- Turning flange of a direct-drive motor in a camera stabiliser; it carries the magnets and the next arm.
- Datum: motor axis; z = 0 at the fixed drum's rim, outward positive. Drum: 53 mm across.
- Shaft: 15.02 mm, pressed in; its 18.6 mm head bears at z = 4 and ends at 5.4.
- Bearing inner ring: 17.9 mm across, face at z = −1.
- Magnet ring: bore 46.04 mm, upper end at z = 0.4; 0.3 mm air gap.
- Stator: boss radius 13.7, front at z = −2.2; coils from radius 16.6 rise to −0.2.
- Stop pin: 2 mm at radius 14.8, ending at z = −0.3; it must end the turn after about 320°. On one motor the pin ends at −4.3 and must pass.
- Arm clamp: lies on z = 5.5, holes at (±18.3, ±9) for M2.5; left-hand M4 clamp screw at (−19.5, 0).
- Lock pin: 2.5 mm at (25.6, 0).
- Load: 11.2 N m across the axis.
- 60,000 a year.

With a 0.3 mm air gap the magnets must run true to the shaft. I die-cast the cup in A380 and turn its 15 mm bore, its 46 mm spigot and the hub's end in one chucking, in which a tool through the bore also back-faces the shaft head's seat. These two faces clamp the bearings, so they must be square to the bore and free of paint; the casting needs 0.3 mm of stock on each, which the program's unmachined shape still lacks. The rest stays as cast, apart from drilled holes, and is painted.

The flange is 5.1 mm thick and its underside stands 0.4 mm off the drum's rim. That clears the coils by 0.6 mm and gives the M2.5 and M4 threads the full 5.1 mm. A hub reaches down to z = −1 and bears on the bearing's inner ring, so shaft head, cup and bearings clamp as one stack.

The stop is a lug of 30° between radius 14.05 and 16.3 mm, in the lane between boss and coils. It ends at z = −1.9, so it overlaps the long pin by 1.6 mm and clears the short one.

The lock pin's 2.6 mm hole would break out of a 53 mm disc, so the edge has a small ear there.

CAD program (FreeCAD, mm):

```python
"""Rotor cup. The band that shows between drum and clamp; its spigot carries the magnets and its lug ends the turn."""

import math
import FreeCAD as App
import Part
from FreeCAD import Vector

DRAFT = 1
DOWN = Vector(0, 0, -1)
DRUM_D = 53
BEARING_BORE = 15
INNER_RING_D = 17.9
BOSS_TOP = -1
SPIGOT_D = 46
CUP_UNDER, CUP_TOP, SPIGOT_END = 0.4, 5.5, -2
SHAFT_HEAD_D = 18.6
SHAFT_HEAD_Z = 4
LUG_IN = 14.05
LUG_OUT = 16.3
LUG_HALF_ANGLE = 15
LUG_END = -1.9
LOCK_R = 25.6
LOCK_EAR = 27.9
CUP_SCREWS = [(x, y) for x in (-18.3, 18.3) for y in (-9, 9)]
STUD_X = -19.5


def sin(degrees):
    return math.sin(math.radians(degrees))


def cos(degrees):
    return math.cos(math.radians(degrees))


def tan(degrees):
    return math.tan(math.radians(degrees))


def spun(corners):
    """Revolves corners (r, z) about the z axis."""
    points = [Vector(r, 0, z) for r, z in corners]
    face = Part.Face(Part.makePolygon(points + points[:1]))
    return face.revolve(Vector(0, 0, 0), Vector(0, 0, 1), 360)


def ear_section(z):
    """Outline of the lock's ear at height z; its back is inside the drum's band."""
    inset = (z - CUP_UNDER) * tan(DRAFT)
    turn = math.degrees(math.atan2(LOCK_EAR - 25, 5 - 2))
    x, y, r = LOCK_EAR - 2, 2 - 2 * tan(turn / 2), 2 - inset
    front, middle, side = [Vector(x + r * cos(a), y + r * sin(a), z) for a in (0, turn / 2, turn)]
    back = Vector(25, 5 - inset / sin(turn), z)
    front2, middle2, side2, back2 = [Vector(p.x, -p.y, p.z) for p in (front, middle, side, back)]
    return Part.Wire([
        Part.LineSegment(back2, side2).toShape(),
        Part.Arc(side2, middle2, front2).toShape(),
        Part.LineSegment(front2, front).toShape(),
        Part.Arc(front, middle, side).toShape(),
        Part.LineSegment(side, back).toShape(),
        Part.LineSegment(back, back2).toShape(),
    ])


def lug_section(z):
    """Triangle that bounds the lug's sides at height z."""
    tip = (CUP_UNDER - z) * tan(DRAFT) / sin(LUG_HALF_ANGLE)
    y = (20 - tip) * tan(LUG_HALF_ANGLE)
    return Part.makePolygon([Vector(-tip, 0, z), Vector(-20, y, z), Vector(-20, -y, z), Vector(-tip, 0, z)])


# Position, diameter and depth; all run out below. A thread is plain, at its major diameter
CUP_BORES = [
    *((x, y, 2.5, 6.1) for x, y in CUP_SCREWS),
    (STUD_X, 0, 4, 6.6),
    (LOCK_R, 0, 2.6, 5.9),
]
CUP_WAIST = SHAFT_HEAD_Z - 0.8
CUP_SPIGOT = [(SPIGOT_D / 2 - 0.3, SPIGOT_END), (SPIGOT_D / 2, SPIGOT_END + 0.3), (SPIGOT_D / 2, CUP_UNDER)]
machined = True

if machined:
    spigot = CUP_SPIGOT
    bore = [(BEARING_BORE / 2 + 0.3, SHAFT_HEAD_Z), (BEARING_BORE / 2, SHAFT_HEAD_Z - 0.3), (BEARING_BORE / 2, BOSS_TOP)]
else:
    spigot = [(SPIGOT_D / 2 + 0.25, SPIGOT_END), (SPIGOT_D / 2 + 0.4, CUP_UNDER)]
    bore = [(BEARING_BORE / 2 + 0.3, SHAFT_HEAD_Z), (7, CUP_WAIST), (7.25, BOSS_TOP)]

cup = spun([
    (INNER_RING_D / 2 - 0.1, BOSS_TOP), (INNER_RING_D / 2, CUP_UNDER),
    (21.7, CUP_UNDER), (21.85, SPIGOT_END), *spigot, (DRUM_D / 2, CUP_UNDER),
    (DRUM_D / 2 - 0.1, CUP_TOP - 0.3), (DRUM_D / 2 - 0.4, CUP_TOP),
    (SHAFT_HEAD_D / 2 + 0.3, CUP_TOP), (SHAFT_HEAD_D / 2 + 0.2, SHAFT_HEAD_Z), *bore,
])
ear = Part.makeLoft([ear_section(CUP_UNDER), ear_section(CUP_TOP)], True, True)

lug = spun([(LUG_IN, CUP_UNDER), (LUG_IN + 0.1, LUG_END), (LUG_OUT - 0.1, LUG_END), (LUG_OUT, CUP_UNDER)])
lug = lug.common(Part.makeLoft([lug_section(LUG_END), lug_section(CUP_UNDER)], True, True))

cup = cup.fuse(ear).fuse(lug).removeSplitter()
if machined:
    for x, y, d, depth in CUP_BORES:
        cup = cup.cut(Part.makeCylinder(d / 2, depth, Vector(x, y, CUP_TOP), DOWN))

result = cup
Part.show(result)
```
